- Job: receives the motor's power from a pinion and passes it by a key to the shaft below.
- Zero is the shaft's shoulder; positions run rearward.
- Shaft: 35.02 mm seat, key 10 x 8 x 40 sunk 5 mm and centred at 24; a circlip at 48 keeps the wheel on.
- Pinion: 41 teeth, normal module 2, pressure angle 20°, helix 13.06° left-hand, 38 wide, centred at 17; centres 116 mm.
- Ratio of the pair 1.756.
- A wall stands 6 mm ahead of zero. A 136 mm nose round the pinion's axis begins at 42.
- Torque 214 N m at about 1,000 rpm, both ways, half sunk in oil.
- It must come off rearward on site without damage.
- 600 a year.

41 × 1.756 gives 72 teeth and an outside diameter of 152 mm. They are 34 mm wide, inside the pinion's 38 mm, and end 8 mm before the nose. The key needs more length than that, so a 62 mm hub runs on to the circlip at 48 mm and passes beside the nose.

On the key, 214 / 0.0175 = 12.2 kN acts over 30 mm of straight flank and 2.5 mm of height. That is 163 MPa, with the light interference helping.

The steel is 31CrMoV9, turned, broached, finish-hobbed and nitrided. Without a quench the teeth keep their hobbed shape. The bore is then ground true to them. Two M8 threads in the rear face, on a 90 mm circle and a quarter turn from the keyway, take a puller.

The part in build123d (millimetres):

```python
"""First wheel. Its axis is z, which runs rearward; the shaft's shoulder, zero in the brief, is at z = 166."""

import math
from build123d import *

CENTRES = 116
M1, Z1, Z2, MESH1 = 2, 41, 72, 183
HELIX1 = math.degrees(math.acos(M1 * (Z1 + Z2) / (2 * CENTRES)))
PRESSURE_ANGLE, BACKLASH, HUB_R = 20, 0.1, 3  # each gear's share of the backlash; the radius at its hub
BEVEL = 30  # on the pinions' tooth ends: it leads them into mesh, and leaves no acute corner to chip
FIRST_PINION, FIRST_WHEEL = (M1, Z1, -HELIX1, MESH1, 38), (M1, Z2, HELIX1, MESH1, 34)  # last: face width
PULL_D, PULL_CORE, PULL_TAP, PULL_DRILL = 8, 6.8, 16, 20  # two M8 puller threads in each gear of the first pair
WHEEL_PULL = (90, 1)
LAY_HUB = (166, 214, 62)
LAY_KEY = (10, 8, 40, 5, 3.3)
GEAR_SEAT = 35
UP = (Align.CENTER, Align.CENTER, Align.MIN)


def polar(d, angle):
    return d / 2 * math.cos(math.radians(angle)), d / 2 * math.sin(math.radians(angle))


def rounded(points):
    """A face from corners (u, v) or (u, v, radius)."""
    with BuildSketch() as face:
        with BuildLine():
            Polyline([p[:2] for p in points], close=True)
        make_face()
        for p in points:
            if len(p) > 2:
                fillet(face.vertices().sort_by_distance((*p[:2], 0))[0], p[2])
    return face.sketch


def turned(profile):
    """A body of revolution about z from corners (diameter, z) or (diameter, z, radius)."""
    with BuildPart() as body:
        with BuildSketch(Plane.XZ):
            add(rounded([(d / 2, *rest) for d, *rest in profile]))
        revolve(axis=Axis.Z)
    return body.part


def drilled(d, depth, thread=None, tapped=0):
    """A blind hole down from z = 0 with its drill point, and a plain thread in its mouth."""
    mouth = [(thread, 0), (thread, -tapped), (d, -tapped)] if thread else [(d, 0)]
    return turned([(0, 0), *mouth, (d, -depth), (0, -depth - d / 2 * math.tan(math.radians(20)))])


def pitch_d(gear):
    return gear[0] * gear[1] / math.cos(math.radians(gear[2]))


def tip_d(gear):
    return pitch_d(gear) + 2 * gear[0]


def face_ends(gear):
    return gear[3] - gear[4] / 2, gear[3] + gear[4] / 2


def lead(gear):
    return math.pi * pitch_d(gear) / math.tan(math.radians(gear[2]))


def teeth(gear):
    """Involute helical teeth with the root that a hob leaves. At mid-face a tooth points along +x."""
    m, z, helix, _, width = gear
    r, alpha = pitch_d(gear) / 2, math.atan(math.tan(math.radians(PRESSURE_ANGLE)) / math.cos(math.radians(helix)))
    half_gap, corner = math.pi * r / z / 2 + BACKLASH / 2, 0.28 * m
    deep = 1.25 * m - corner
    flank = []  # radius, and angle from the middle of the gap
    for slide in (k / 4 * deep / math.tan(alpha) for k in (0, 0.5, 1.2, 2.4, 4)):
        reach = 1 + corner / math.hypot(slide, deep)
        roll = (slide - half_gap + deep * math.tan(alpha) + corner / math.cos(alpha)) / r
        flank.append((math.hypot(slide * reach, r - deep * reach), math.atan2(slide * reach, r - deep * reach) - roll))
    form = flank[-1][0]
    for radius in (form + (r + m - form) * k / 5 for k in range(1, 6)):
        press = math.acos(r * math.cos(alpha) / radius)
        flank.append((radius, half_gap / r + math.tan(press) - press - math.tan(alpha) + alpha))
    twist = 360 * width / lead(gear)
    gaps = [[[polar(2 * radius, (k + 0.5) * 360 / z - twist / 2 + side * math.degrees(angle)) for radius, angle in flank] for side in (-1, 1)] for k in range(z)]
    edges = []
    for (left, right), (after, _) in zip(gaps, gaps[1:] + gaps[:1]):
        edges += [Edge.make_spline(left[::-1] + right), Edge.make_line(right[-1], after[-1])]
    return Pos(0, 0, face_ends(gear)[0]) * Solid.extrude_linear_with_rotation(Face(Wire(edges)), (0, 0, 0), (0, 0, width), twist)


def bevel(gear, way, to=None):
    """From under the root out to the tip, or to a diameter, on the face that looks this way."""
    d, z, to = tip_d(gear) - 4.8 * gear[0], face_ends(gear)[way > 0], to or tip_d(gear)
    return [(d, z), (to, z - way * (to - d) / 2 * math.tan(math.radians(BEVEL)))]


def bevelled(gear):
    clear = tip_d(gear) + 2
    with BuildPart() as pinion:
        add(teeth(gear))
        for way in (-1, 1):
            add(turned([*bevel(gear, way, clear), (clear, face_ends(gear)[way > 0] + way)]), mode=Mode.SUBTRACT)
    return pinion.part


def puller_holes(gear, circle, way):
    """On one face of a gear, a quarter turn from its keyway."""
    return [Plane((0, side * circle / 2, face_ends(gear)[way > 0]), z_dir=(0, 0, way)) for side in (-1, 1)]


gear = FIRST_WHEEL
hub = LAY_HUB
bore = GEAR_SEAT
key = LAY_KEY
pull = WHEEL_PULL

start, end, d = hub
with BuildPart() as wheel:
    add(bevelled(gear) if gear == FIRST_PINION else teeth(gear))
    with Locations((0, 0, start)):
        Cylinder(d / 2, end - start, align=UP)
        roots = [e for e in wheel.edges().filter_by(GeomType.CIRCLE) if start < round(e.center().Z) < end]
        if roots:
            fillet(roots, HUB_R)
        Box(bore / 2 + key[4], key[0], end - start, align=(Align.MIN, Align.CENTER, Align.MIN), mode=Mode.SUBTRACT)
    add(turned([(0, start), (bore + 2, start), (bore, start + 1), (bore, end - 1), (bore + 2, end), (0, end)]), mode=Mode.SUBTRACT)
    if pull:
        with Locations(*puller_holes(gear, *pull)):
            add(drilled(PULL_CORE, PULL_DRILL, PULL_D, PULL_TAP), mode=Mode.SUBTRACT)

result = wheel.part
```
